- Passes the motor's turning to the second stage in the wheel drive of a floor robot.
- Turns freely on a fixed 2 mm steel pin, between two bosses of the case whose faces are 10.4 apart. Heights below count from the inner boss.
- Driven by the motor's acetal pinion: module 0.5, 12 teeth, shifted out by 0.3 module, 10 mm away, at heights 0.05 to 4.75.
- Drives an acetal wheel: module 0.5, 37 teeth, shifted in by 0.3 module, 12.5 mm away, at heights 5.75 to 10.25.
- The motor gives 4.5 mN m continuously and 13.5 at peak, at about 4,600 rpm.
- Greased, indoors, and heard by people in the room.
- 200,000 a year, two in each robot.

The centre distances settle the teeth: 2 x 10 / 0.5 - 12 = 28 on the wheel, and 2 x 12.5 / 0.5 - 37 = 13 on the pinion. Each takes the opposite shift to its partner, so the distances hold and the small pinion's roots stay thick.

At peak the pinion carries 13.5 x 28/12 = 31.5 mN m, or 9.7 N at its 3.25 mm radius. Over 4.5 mm of face that is about 14 MPa at the root, which PA6 bears for short peaks. Both partners are acetal, and unlike plastics run more quietly and wear less.

Wheel and pinion are one moulding, 10.1 long, with 0.3 mm of play between the bosses. The wheel is 4.5 wide. A ring-shaped recess leaves a 2.2 mm web, so it cools evenly and stays round. The bore is 2.12, to run on the pin.

The model, in build123d:

```python
"""First gear. z = 0 is the wheel's end face, 0.15 above the inner boss; the pinion points up, to the outer boss."""

import math
from build123d import *

def toward(centre, distance, angle):
    """The point that lies a distance from centre, at an angle in degrees."""
    return centre[0] + distance * math.cos(math.radians(angle)), centre[1] + distance * math.sin(math.radians(angle))


DRAFT = 1
WHEEL_STAGES = [(0.5, 12, 28), (0.5, 13, 37), (0.6, 13, 40), (0.8, 12, 34)]  # module, pinion, wheel: 57.9 to 1; the first stage is spur, not helical
SHIFT, BACKLASH = 0.3, 0.2  # in modules; pinions are shifted out and wheels in
GEAR_IN = 120.2
GEAR_OUT = 130.3
GEAR_FACE = 4.5
GEAR_PIN = 2


def disc(diameter, at=(0, 0)):
    return Face(Wire.make_circle(diameter / 2, Plane((at[0], at[1], 0))))


def discs(diameter, places):
    return [disc(diameter, at) for at in places]


def prism(sketches, start, end, draft=DRAFT, along="Z"):
    """Sketches extruded from start, where they have their size, to end; they narrow by draft, or widen if it is negative.
    Along X a sketch's coordinates are (y, z), along Y (x, z)."""
    plane, sense = {"X": (Plane.YZ, 1), "Y": (Plane.XZ, -1), "Z": (Plane.XY, 1)}[along]
    plane, way = plane.offset(sense * start), plane.z_dir * (sense * (end - start))
    solids = []
    for sketch in sketches if isinstance(sketches, list) else [sketches]:
        for face in sketch.faces():
            solid = Solid.extrude(plane * face, way)
            flanks = [f for f in solid.faces() if abs(f.normal_at().dot(plane.z_dir)) < 0.5]
            solids.append(solid.draft(flanks, Plane(plane.origin, z_dir=way), draft) if draft else solid)
    return solids


def pad(sketches, start, end, draft=DRAFT, along="Z"):
    add(prism(sketches, start, end, draft, along))


def pocket(sketches, start, end, draft=DRAFT, along="Z"):
    add(prism(sketches, start, end, draft, along), mode=Mode.SUBTRACT)


def holes(diameter, places, start, end, along="Z"):
    pocket(discs(diameter, places), start, end, 0, along)


def gear(module, teeth, shift):
    """An involute spur gear of 20 degrees, with a tooth on +x."""
    pitch, pressure = module * teeth / 2, math.radians(20)
    base, tip, root = pitch * math.cos(pressure), pitch + module * (1 + shift), pitch - module * (1.25 - shift)
    involute = lambda r: math.tan(math.acos(base / r)) - math.acos(base / r)
    half = lambda r: math.degrees((math.pi / 2 + 2 * shift * math.tan(pressure) - BACKLASH / 2) / teeth + involute(pitch) - involute(max(r, base)))
    foot = base if base > root + 0.1 * module else root
    radii = (foot, 0.55 * foot + 0.45 * tip, tip)
    edges = []
    for k in range(teeth):
        spot = lambda r, side, tooth=k: (*toward((0, 0), r, 360 * tooth / teeth + side * half(r)), 0)
        edges += [Edge.make_three_point_arc(*[spot(r, side) for r in radii]) for side in (-1, 1)]
        edges += [Edge.make_line(spot(root, side), spot(foot, side)) for side in (-1, 1) if foot > root]
        edges += [Edge.make_line(spot(tip, -1), spot(tip, 1)), Edge.make_line(spot(root, 1), spot(root, -1, k + 1))]
    face = Face(Wire(edges))
    return face if face.normal_at().Z > 0 else -face


def make_cluster(driven, driving, face, length):
    """A wheel of one stage and, on it, the pinion of the next."""
    rim, hub = driven[0] * (driven[2] / 2 - 1.25 - SHIFT) - 1.4, driving[0] * (driving[1] / 2 - 1.25 + SHIFT)
    with BuildPart() as cluster:
        pad(gear(driven[0], driven[2], -SHIFT), 0, face, 0)
        pad(gear(driving[0], driving[1], SHIFT), face, length, 0)
        pocket(disc(2 * max(rim, hub + 0.9)) - disc(5), 0, face - 2.2)
        holes(GEAR_PIN + 0.12, [(0, 0)], 0, length)
    return cluster.part


result = make_cluster(*WHEEL_STAGES[0:2], GEAR_FACE, GEAR_OUT - GEAR_IN)
```
